- Aims a small depth camera upward from inside a robot's front, to see table tops.
- Datum: the flat underside of a plate, on the line between two M3 screws that come up through it at x ±30.5. They also hold a scanner above.
- The middle of the camera's back belongs 58.5 ahead and 34 below, and the camera looks 40° above level.
- Camera: 90 × 25 × 25, 72 g, two M3 threads 45 apart, and a cable from the middle of its back.
- An upright panel 49.5 ahead leaves a gap 78 wide to pass through.
- The aim must survive years of bumps over door sills.
- One per robot, 800 a year.

The load is tiny: 0.7 N about 68 mm from the screws, or roughly 1 MPa in a strip 72 mm wide and 2 mm thick. What counts is that the angle stays put, so the whole bracket is one piece of 5052 sheet with a single fold.

The foot lies flat under the plate and shares two of the scanner's screws through 3.4 mm holes, so the plate needs no extra holes. From the fold the leg runs down and forward, 50° below level, which makes the camera square to it look 40° up. The fold sets the aim and nothing needs adjusting.

At 72 mm the bracket passes the gap with 3 mm on each side. Two 3.4 mm holes hold the camera, and a 12 mm hole between them lets its cable out at the back.

The model, in FreeCAD:

```python
"""Camera bracket, where it sits in the robot: y points ahead and z up from the floor. The brief's datum, midway between the two screws, is at (0, 174.5, 193)."""

import math
import FreeCAD as App
import Part
from FreeCAD import Vector

SHELF_Z = 193
LIDAR_Y, LIDAR_SCREWS = 205, 30.5
CAMERA_SCREW = 22.5
UP_CAMERA, UP_TILT, UP_BRACKET_W = (233, 159), 40, 72  # y and z of its back; it sees from 11 to 69 degrees up, a table's edge from 250 away
BRACKET_T = 2
CLEAR = {3: 3.4, 4: 4.5, 5: 5.5, 6: 6.6, 10: 10.5}
UP = Vector(0, 0, 1)


def sin(degrees):
    return math.sin(math.radians(degrees))


def cos(degrees):
    return math.cos(math.radians(degrees))


def tan(degrees):
    return math.tan(math.radians(degrees))


def pair(x, y):
    return [(x, y), (-x, y)]


def fillet_at(shape, point, radius):
    """Rounds the edge whose middle is at the point."""
    return shape.makeFillet(radius, [e for e in shape.Edges if e.CenterOfMass.distanceToPoint(point) < 1e-3])


def rods(places, axis, d, length):
    """Cylinders along the axis, centred on each place, to cut holes with."""
    return [Part.makeCylinder(d / 2, length, p - axis * (length / 2), axis) for p in places]


UP_CAMERA_SEAT = Vector(0, *UP_CAMERA)
UP_CAMERA_AXIS = Vector(0, cos(UP_TILT), sin(UP_TILT))

foot, screws_y, back = SHELF_Z - BRACKET_T, LIDAR_Y - LIDAR_SCREWS, UP_CAMERA_SEAT - UP_CAMERA_AXIS * BRACKET_T

# The section of the sheet, with sharp corners at the bend
start = Vector(0, screws_y - 7, foot)
inner = Vector(0, back.y - (foot - back.z) * tan(UP_TILT), foot)
end = back + Vector(0, 11 * sin(UP_TILT), -11 * cos(UP_TILT))
outer = inner + Vector(0, BRACKET_T * tan((90 - UP_TILT) / 2), BRACKET_T)
section = Part.makePolygon([start, inner, end, end + UP_CAMERA_AXIS * BRACKET_T, outer, start + UP * BRACKET_T, start])
section.translate(Vector(-UP_BRACKET_W / 2, 0, 0))
bracket = Part.Face(section).extrude(Vector(UP_BRACKET_W, 0, 0))

# The sheet is bent at a radius of one thickness
bracket = fillet_at(bracket, inner, BRACKET_T)
bracket = fillet_at(bracket, outer, 2 * BRACKET_T)

holes = rods([Vector(x, y, foot) for x, y in pair(LIDAR_SCREWS, screws_y)], UP, CLEAR[3], 6)
holes += rods([UP_CAMERA_SEAT + Vector(x, y, 0) for x, y in pair(CAMERA_SCREW, 0)], UP_CAMERA_AXIS, CLEAR[3], 6)
holes += rods([UP_CAMERA_SEAT], UP_CAMERA_AXIS, 12, 6)
for hole in holes:
    bracket = bracket.cut(hole)

result = bracket
Part.show(result)
```
